Each drive motor of a sewer crawler passes 6 N m, 12 at peak, at 72 rpm into a greased two-speed gearbox through this part. Zero is the motor's mounting face. The motor shaft is 8 mm across and 15 long; its 3 mm key runs from 2.5 to 14.5, with its top 5.2 from the axis. The motor's bearings must see no gear load. A needle bearing, 18 × 24 × 16, sits in the body from 5.4 to 21.4, and the part enters through its 24 mm seat. A layshaft wheel, module 1.25 with 24 teeth, turns 25.625 mm off the axis, from 22.3 to 28.3. From the front comes an output shaft, whose 8 mm journal ends at 18.3 and needs support here. For direct drive a ring with four 41° dogs, 13.6 to 18 mm across and 2.4 high, stops with their tips at 28.5. Yearly need: 300.

The centre distance leaves 2 × 25.625 / 1.25 − 24 = 17 teeth. Their tips measure 23.75 mm, so the part just passes the 24 mm bearing seat.

The hub is an 18 mm journal that runs straight on the needles. The motor's shaft sits loose in an 8.1 mm bore and drives by its key alone, so the tooth load of 6 N m / 10.6 mm = 565 N goes into the body and not into the motor. But a single key also pushes the shaft sideways, with 6 N m / 4.6 mm = 1300 N, and twice that at peak. This force closes inside the part only once the shaft leans on the bore, 0.05 mm off centre. A motor with less radial shaft play than that carries part of the push in its bearings, and gear motors are sold with a largest play, not a least one. So the part as drawn misses this need. The bore must be finished to 8 H7 after hardening: on an h7 shaft that leaves at most 0.015 mm each way before the shaft leans. The looser bore spares the motor nothing, as the shaft leans on it whenever torque passes. The motor still needs that little play, and as much more as it sits off the bearing's axis; a dial gauge on the first motors must show it. About 3.5 mm of steel remains over the keyway.

From the front, an 11.97 mm bore takes a pressed needle cup, 8 × 12 × 10, for the output shaft's journal. Four dogs of 41° stand on the face round it; with the ring's dogs they leave 8° of play to drop into.

Hub and dogs both stay inside the 18.1 mm root circle, so the hob runs clear at both ends. The part is turned and hobbed from 16MnCr5 and case-hardened for teeth and dogs; then journal and pilot bore are ground.

CAD program (CadQuery, mm):

```python
"""Input pinion."""

from math import acos, cos, degrees, pi, radians, sin, tan
import cadquery as cq

NEEDLES = {"HK0810": (8, 12, 10), "HK1010": (10, 14, 10), "HK1816": (18, 24, 16)}
MOTOR_KEY_W = 3
MOTOR_KEY_IN_HUB = 1.4
NEEDLE_SEAT = {size: outside - 0.03 for size, (_, outside, _) in NEEDLES.items()}  # N7, on cups that are drawn oversize
SPEED_BAY = (-215, -183.8)
SPEED_M = 1.25
SPEED_SMALL = 17
SPEED_W = 6
GEAR_BOSS = 0.6
END_PLAY = 0.2
INPUT_X = -234
HIGH_X = SPEED_BAY[0] + END_PLAY + GEAR_BOSS
DOGS = 4
DOG_H = 2.4
DOG_ANGLE = 41
DOG_BORE = 13.6
HIGH_DOG_D = 18
DRIVE_MOTOR = dict(d=36, gear=39.5, can_d=34, can=50, boss=22, shaft=8, out=15, pcd=28, screw=3)


def polar(r, angle):
    return r * cos(radians(angle)), r * sin(radians(angle))


def half_tooth(m, teeth, r):
    """Half the angle that an involute tooth of 20 degrees fills at radius r, less its backlash."""
    involute = lambda a: tan(a) - a
    base = m * teeth / 2 * cos(radians(20))
    return degrees((pi / 2 - 0.08) / teeth + involute(radians(20)) - involute(acos(min(base / r, 1))))


def teeth_on(m, teeth, z):
    """A spur gear between two heights, one tooth on +x."""
    r, step = m * teeth / 2, 360 / teeth
    radii = (r - 0.95 * m, r - 0.2 * m, r + m)
    flank = [(q, half_tooth(m, teeth, q)) for q in radii]
    gear = cq.Workplane("XY", origin=(0, 0, z[0])).moveTo(*polar(radii[0], -flank[0][1]))
    for at in (k * step for k in range(teeth)):
        up, down = [polar(q, at - a) for q, a in flank], [polar(q, at + a) for q, a in reversed(flank)]
        gear = (
            gear.threePointArc(up[1], up[2])
            .threePointArc(polar(r + m, at), down[0])
            .threePointArc(down[1], down[2])
            .threePointArc(polar(r - 1.25 * m, at + step / 2), polar(radii[0], at + step - flank[0][1]))
        )
    return gear.close().extrude(z[1] - z[0])


def dogs(z, d, turn=0):
    """Driving dogs on the face at z. A sprung ring drops into their 8 degrees of play within a quarter turn."""
    inner, outer = DOG_BORE / 2, d / 2
    ring = cq.Workplane("XY", origin=(0, 0, z))
    for at in (turn + k * 360 / DOGS for k in range(DOGS)):
        start, end = at - DOG_ANGLE / 2, at + DOG_ANGLE / 2
        ring = (
            ring.moveTo(*polar(inner, start))
            .lineTo(*polar(outer, start))
            .threePointArc(polar(outer, at), polar(outer, end))
            .lineTo(*polar(inner, end))
            .threePointArc(polar(inner, at), polar(inner, start))
            .close()
        )
    return ring.extrude(DOG_H)


INPUT_HUB, INPUT_L, PILOT_L = HIGH_X - GEAR_BOSS - INPUT_X, HIGH_X + SPEED_W - INPUT_X, NEEDLES["HK0810"][2] + END_PLAY


def make_input_pinion():
    """It runs in its own bearing, and sits loose on the motor's shaft, whose key drives it.
    z runs forward from the hub's rear end, 2.5 in front of the motor's mounting face; that face is at -236.5 on the scale of INPUT_X, HIGH_X and SPEED_BAY."""
    hub, bore = NEEDLES["HK1816"][0], DRIVE_MOTOR["shaft"] + 0.1
    keyway = cq.Workplane("XY").box(
        bore / 2 + MOTOR_KEY_IN_HUB, MOTOR_KEY_W + 0.05, INPUT_L, centered=(False, True, False)
    )
    return (
        cq.Workplane("XY")
        .circle(hub / 2)
        .extrude(INPUT_HUB)
        .faces("<Z")
        .edges()
        .chamfer(0.6)
        .union(teeth_on(SPEED_M, SPEED_SMALL, (INPUT_HUB, INPUT_L)))
        .faces(">Z")
        .workplane(origin=(0, 0, 0))
        .hole(NEEDLE_SEAT["HK0810"], PILOT_L + 1)
        .faces("<Z")
        .workplane(origin=(0, 0, 0))
        .cskHole(bore, bore + 2 * 0.5, 90)
        .cut(keyway)
        .union(dogs(INPUT_L, HIGH_DOG_D, 180 / DOGS))
    )


result = make_input_pinion()
```
